This lift-out bin collects a robot vacuum's dirt, and a dock sucks it empty from below. Datum: centre line, wheel axle line, floor; y rearward.

- Well: x = ±56, y = -5.2 to 72.8. A bridge fills its front up to z = 57 and back to y = 25.
- Dirt enters upward through a 56 x 15.5 mm throat, y = 0 to 15.5; its gasket stands to z = 59. A bonded rubber flap covers it.
- It rests on ribs at z = 29.5, and the robot's rear lid, which lies over the bin's own lid, keeps it down. The emptying port is centred at y = 43, within a gasket hole of 46 x 21 mm; its flap hangs on two barbs for 2.5 mm holes at x = ±12, y = 35.4.
- A 70 x 35 x 10 mm filter plugs into the back, z = 35 to 70, against a gasket at y = 70.8.
- The lid's gasket hangs to z = 73.6; its two side hooks catch at z = 63 and reach in to x = ±52.5.
- Contents: 0.15 litres, 0.3 kg; rinsed in water; the owner should see the dirt.
- 300,000 a year.

The bridge takes the front of the well, so the bin is stepped: shallow over the throat, with its shelf at z = 58.4, and deep behind it, down to 29.5. Inside 2 mm walls that gives about 0.22 litres, or 0.19 with filter and lid in place.

Clear ABS shows the dirt and stands rinsing. The bin leaves its mould upright with 0.6 degrees of draft, and one slide forms the filter's window in the back.

Held down on its seat by the robot's rear lid, it squeezes the gaskets: 0.6 mm at the throat and 1 mm at the port. The undersides stay flat to their edges for that reason. A lip 1 mm high round the throat gives the flap a line to close on.

The port is 39 x 13.5 mm, smaller than the gasket's hole, so its flap closes on a rim all round. Four ribs inside stop the filter from being pushed through. On each side, three short ribs standing out 1.2 mm end at z = 63, where the lid's hooks bite.

The model, in CadQuery:

```python
"""Dust bin. The filter plugs into its back, against four ribs; the lid's hooks bite under three ribs on each side."""

import cadquery as cq


def both(*points):
    """The points on the robot's left (+x), then their mirror images on its right."""
    return [(side * x, y) for side in (1, -1) for x, y in points]


DRAFT, LONG_DRAFT, FINE_DRAFT, WALL = 1, 0.6, 0.55, 2
CORNER = WALL / 2  # radius round the floors inside; the undersides' outer edges stay sharp
THROAT = (-28, 28, 0, 15.5)
BIN_X, BIN_Y, BIN_STEP, BIN_Z, BIN_SHELF, FILTER_T = 52, (-5, 72), 25.5, (29.5, 74), 58.4, 10
BIN_LEDGE = 1.2
BIN_CATCH = 63
PORT = (0, 43)
FILTER_W = 70
FILTER_Z = (35, 70)
FLAP_BARBS = both((12, PORT[1] - 7.6))


def rounded(w, h, r):
    return cq.Sketch().rect(w, h).vertices().fillet(r)


def level(z, y=0):
    return cq.Workplane("XY", origin=(0, y, z))


def hanging(y):
    """A workplane at the bin's top that looks down."""
    return cq.Workplane(cq.Plane((0, y, BIN_Z[1]), (1, 0, 0), (0, 0, -1)))


def throat_plan(grow=0):
    t0, t1, u0, u1 = THROAT
    return rounded(t1 - t0 + 2 * grow, u1 - u0 + 2 * grow, 2 + grow)


def bin_tub(inset, y0, z1):
    plan = rounded(2 * (BIN_X - inset), BIN_Y[1] - y0 - 2 * inset, 5 - min(inset, 3))
    tub = hanging((y0 + BIN_Y[1]) / 2).placeSketch(plan).extrude(BIN_Z[1] - z1 - inset, taper=LONG_DRAFT)
    # its underside stays flat to the edge, for the gaskets
    return tub.faces("<Z").edges().fillet(CORNER) if inset else tub


def bin_body(inset):
    """The bin is shallow over the throat and deep behind it."""
    return bin_tub(inset, BIN_Y[0], BIN_SHELF).union(bin_tub(inset, BIN_STEP - 0.4, BIN_Z[0]))


FILTER_Y = BIN_Y[1] - 0.3
THROAT_Y = (THROAT[2] + THROAT[3]) / 2

floor = BIN_Z[0] + WALL

# fills the notch under the shelf
notch = (
    cq.Workplane("YZ", origin=(5 - BIN_X, 0, 0))
    .polyline([(BIN_STEP + y, BIN_SHELF + z) for y, z in ((-1.7, 0.5), (0.3, 0.5), (0.3, -1.5))])
    .close()
    .extrude(2 * (BIN_X - 5))
)
lid_ribs = (
    hanging(sum(BIN_Y) / 2)
    .rarray(2 * BIN_X, 7, 2, 3)
    .rect(2 * BIN_LEDGE, 1.6)
    .extrude(BIN_Z[1] - BIN_CATCH, taper=FINE_DRAFT)
)
part = bin_body(0).union(notch).union(lid_ribs).cut(bin_body(WALL))

# the throat and its rim
rim = level(BIN_SHELF + WALL, THROAT_Y).placeSketch(throat_plan(1.8)).extrude(1)
sill = (
    level(BIN_SHELF + WALL, (BIN_Y[0] + 1 + THROAT[2]) / 2)
    .rect(THROAT[1] - THROAT[0], THROAT[2] - BIN_Y[0] - 1)
    .extrude(1)
)
throat = level(BIN_SHELF, THROAT_Y).placeSketch(throat_plan()).extrude(WALL + 1)
part = part.union(rim).union(sill).cut(throat)

# the port in the floor and the holes for its flap
port = level(BIN_Z[0], PORT[1] + 1.7).placeSketch(rounded(39, 13.5, 4)).extrude(WALL)
barbs = level(BIN_Z[0]).pushPoints(FLAP_BARBS).circle(2.5 / 2).extrude(WALL)
part = part.cut(port).cut(barbs)

# the filter's ribs and rests
filter_ribs = (
    level(floor)
    .pushPoints(both((FILTER_W / 2 - 2, FILTER_Y - FILTER_T - 3), (18, FILTER_Y - FILTER_T - 3)))
    .rect(2.2, 6)
    .extrude(FILTER_Z[1] - 2 - floor, taper=FINE_DRAFT)
)
filter_rests = (
    level(floor)
    .pushPoints(both((18, FILTER_Y - FILTER_T / 2 - 1)))
    .rect(1.6, FILTER_T)
    .extrude(FILTER_Z[0] - floor, taper=DRAFT)
)
part = part.union(filter_ribs).union(filter_rests)

# the filter's opening in the back
opening = (
    cq.Workplane("ZX", origin=(0, BIN_Y[1] - 2.7, sum(FILTER_Z) / 2))
    .placeSketch(rounded(FILTER_Z[1] - FILTER_Z[0], FILTER_W, 3))
    .extrude(10)
)
result = part.cut(opening)
```
